- Small holder for a standard screw-in nose pad on spectacles.
- Datum: the middle of the pad's cross screw. The pad's stem is 1.2 mm thick along the screw and 2.3 mm high, with a 1.25 mm hole. The flat back of the pad is 1.3 mm from the datum.
- Screw: M1 × 0.25, 3.4 mm long under a head 1.6 mm across. It must thread into this part.
- The pad should rock about 8° either way round the screw to settle on the nose, then stop firmly.
- A 1 mm wire is soldered along the top, over 2.6 mm.
- Load: 0.2 N of weight, plus handling.
- Sweat and skin nearby.
- Quantity: 6,000 a year.

A short piece of rectangular tube does all of this. The opening is 1.4 × 2.6 mm, which gives the stem 0.1 mm of play on each flat and 0.15 mm above and below.

Walls of 1 mm give the M1 screw four pitches in the far wall; the near wall has a 1.1 mm clearance hole. The width comes to 3.4 mm, so the screw ends flush, and the wire has room for its 2.6 mm joint on top.

Length and height set the rocking. The tube is 2 mm long, so its end stands 0.3 mm from the back of the pad. With 4.6 mm of height, the upper or lower edge of that end meets the pad after about 8°.

I saw it from drawn nickel silver tube, which solders well, then drill and tap it across. Paint keeps the alloy off the skin.

CAD program (CadQuery, mm):

```python
"""Pad box."""

import cadquery as cq

PAD_SCREW = (1, 0.25, 3.4, 1.6, 0.5)
PAD_CLEAR_D = 1.1
BOX_H, BOX_W, BOX_L, BOX_WALL, BOX_R = 4.6, 3.4, 2, 1, 0.3

box = (
    cq.Workplane("XY")
    .box(BOX_L, BOX_W, BOX_H)
    .edges("|X")
    .fillet(BOX_R)
    .cut(cq.Workplane("XY").box(BOX_L, BOX_W - 2 * BOX_WALL, BOX_H - 2 * BOX_WALL))
)
for d, way in ((PAD_SCREW[0], 1), (PAD_CLEAR_D, -1)):
    box = box.cut(cq.Workplane("XZ").circle(d / 2).extrude(way * BOX_W))

result = box
```
